Two flat steel halves of adjustable pliers turn on this bolt, and it also locks their setting. 30,000 are needed a year, for wet sites. Z is measured from under the head.

- First half, 4.5 mm thick: a slot of 8.4 mm round seats at 6.7 mm pitch, joined by necks 6.6 mm wide. The bolt must slide through the necks at one angle only and sit locked in a seat at working angles.
- Second half, 4.5 mm thick: a through hole 8.4 mm round, 6.55 mm across flats, which must turn the bolt.
- Side play between the halves: 0.05 to 0.2 mm in total, set at assembly.
- Nut: 1/4-28 UNF, 3.97 mm high, with 0.4 mm countersinks. It must never loosen, with no further pieces.
- Head and tail together may add 6.8 mm beyond halves and nut.
- Load: 2.3 kN across the bolt where the halves meet.

One section has to do three jobs: pass a 6.6 mm neck, lock in an 8.4 mm seat and be driven by the second half. A shoulder 8.2 mm round with flats 6.35 mm apart does all three. Its 46 mm² carries 2.3 kN at 50 MPa in shear.

The shoulder stops at 7.9 mm, short of the 9 mm of steel, so the nut bears on the second half and sets the play; I place it at 9.16 mm. The domed head is 15 mm across and 3 mm high, and laps the seat by 3.3 mm on each side of the slot.

To lock the nut without another piece, the end is staked. A 3.4 mm dimple spreads the tip 0.3 mm in radius into the countersink, and 1 mm of tail stands proud.

Staking needs a soft tip, while the shoulder needs a hard skin. So I cold head the bolt from 23MnB4, roll the thread and induction harden only the shoulder and the head's bearing face. Zinc plating covers the wet sites.

The part in FreeCAD (millimetres):

```python
"""Pivot bolt. As staked: the punch has swollen the thread inside the nut, which locks it both ways, and spread the end into its countersink."""

import math

import FreeCAD as App
import Part
from FreeCAD import Vector

THICK = 9  # jaws and shanks; the laps are half of it
PLAY = 0.08  # on each side of the slotted lap, set by the nut before staking
THREAD_D = 6.35
NUT_SINK = 0.4
NUT_H = 3.97
NUT_Z = THICK + 2 * PLAY  # from under the head
SHOULDER_D, SHOULDER_L, SHOULDER_CONE, FLATS = 8.2, 7.9, 0.5, 6.35
HEAD_D, HEAD_H, HEAD_RIM, RIM_R, NECK_R = 15, 3, 1.6, 0.4, 0.2
STAKE_H, STAKE_FLARE, DIMPLE_D, DIMPLE_DEPTH = 1, 0.3, 3.4, 2
BOLT_L = NUT_Z + NUT_H + STAKE_H


def bolt_section(end):
    """Half a section of the bolt: head and shoulder, then the points `end` from the shoulder's cone to the axis."""
    rim, shoulder = HEAD_D / 2, SHOULDER_D / 2
    dome = HEAD_H - HEAD_RIM
    dome_r = (rim**2 + dome**2) / (2 * dome)
    half = math.asin(rim / dome_r) / 2
    arc = Part.Arc(
        Vector(0, 0, -HEAD_H),
        Vector(0, dome_r * math.sin(half), dome_r * (1 - math.cos(half)) - HEAD_H),
        Vector(0, rim, -HEAD_RIM),
    )
    points = [(rim, -HEAD_RIM), (rim, 0), (shoulder, 0), (shoulder, SHOULDER_L), *end, (0, -HEAD_H)]
    outline = Part.makePolygon([Vector(0, y, z) for y, z in points])
    return Part.Face(Part.Wire([arc.toShape(), *outline.Edges]))


def circles(shape, radius):
    edges = [e for e in shape.Edges if not e.Degenerated]
    return [e for e in edges if isinstance(e.Curve, Part.Circle) and abs(e.Curve.Radius - radius) < 1e-3]


def bolt(end):
    section = bolt_section([(THREAD_D / 2, SHOULDER_L + SHOULDER_CONE), *end])
    body = section.revolve(Vector(0, 0, 0), Vector(0, 0, 1), 360)
    body = body.makeFillet(RIM_R, circles(body, HEAD_D / 2))
    neck = [e for e in circles(body, SHOULDER_D / 2) if abs(e.Curve.Center.z) < 1e-3]
    body = body.makeFillet(NECK_R, neck)

    flats_h = SHOULDER_L + SHOULDER_CONE + NECK_R
    flats = []
    for y in (FLATS / 2, -FLATS / 2 - HEAD_D):
        flat = Part.makeBox(2 * HEAD_D, HEAD_D, flats_h, Vector(-HEAD_D, y, 0))
        along_x = [e for e in flat.Edges if e.BoundBox.XLength > HEAD_D]
        flats.append(flat.makeFillet(NECK_R, along_x))
    return body.cut(flats).removeSplitter()


r, top = THREAD_D / 2, NUT_Z + NUT_H

result = bolt([
    (r, top - NUT_SINK), (r + STAKE_FLARE, top - NUT_SINK + STAKE_FLARE), (r + STAKE_FLARE, top),
    (r - STAKE_FLARE, BOLT_L), (DIMPLE_D / 2, BOLT_L), (0, BOLT_L - DIMPLE_DEPTH),
])
Part.show(result)
```
